- Holds a small servo across a robot's forearm and lets a fitter tension its toothed belt. The datum is the motor's axis; the belt runs along x.
- Motor: 60 mm square flange, 6 mm thick, with a 50 mm pilot 3 mm high. Four M4 x 10 screws pass the flange from behind at (±25, ±25).
- Mount: the edges of two 8 mm plates, with their middles at y = ±36. Each has M4 threads at x = ±20.
- The belt's centre distance must adjust by 3 mm either way.
- Belt pull: up to 150 N.
- Enclosed and dry, but warm from the motor.
- 60 a year.

The motor's screws come from behind, so this plate has to hold their threads. Of each 10 mm screw, 6 mm lies in the motor's flange and 4 mm is left, so the plate is 4 mm thick, tapped M4 right through. In S235 that is more than five turns; in aluminium such short threads would soon strip.

A 50.2 mm hole clears the pilot, which ends 1 mm below the far face. Four slots, 4.5 mm wide, allow the 3 mm of travel each way. Four M4 screws at about 2 kN hold 4 x 2,000 x 0.15 = 1,200 N by friction, eight times the belt's pull.

At 64 x 84 mm the plate covers the motor's flange and reaches 2 mm past both mounting plates. Everything but the threads is one flat laser cut.

The part in OpenSCAD (millimetres):

```openscad
// Motor slide.

$fn = 96;

CLEARANCE_4 = 4.5;

WRIST_SERVO_PILOT = 50;
WRIST_SERVO_BOLTS = 25;  // half the side of the square of screws
WRIST_SERVO_SCREW = 4;

SIDE_PLATE = 8;
SIDE_PLATE_IN = 32;
MOTOR_SLIDE = [64, 84, 4];
SLIDE_SCREWS = [20, SIDE_PLATE_IN + SIDE_PLATE / 2];
SLIDE_TRAVEL = 3;

length = MOTOR_SLIDE[0];
width = MOTOR_SLIDE[1];
thickness = MOTOR_SLIDE[2];

module corners(x, y) {
    for (i = [-1, 1], j = [-1, 1])
        translate([i * x, j * y])
            children();
}

module rounded_box(width, height, radius) {
    offset(r = radius)
        square([width - 2 * radius, height - 2 * radius], center = true);
}

module slot(d, travel) {
    hull()
        for (way = [-1, 1])
            translate([way * travel, 0])
                circle(d = d);
}

linear_extrude(height = thickness)
    difference() {
        rounded_box(length, width, 3);
        circle(d = WRIST_SERVO_PILOT + 0.2);
        corners(SLIDE_SCREWS[0], SLIDE_SCREWS[1])
            slot(CLEARANCE_4, SLIDE_TRAVEL);
        corners(WRIST_SERVO_BOLTS, WRIST_SERVO_BOLTS)
            circle(d = WRIST_SERVO_SCREW);
    }
```
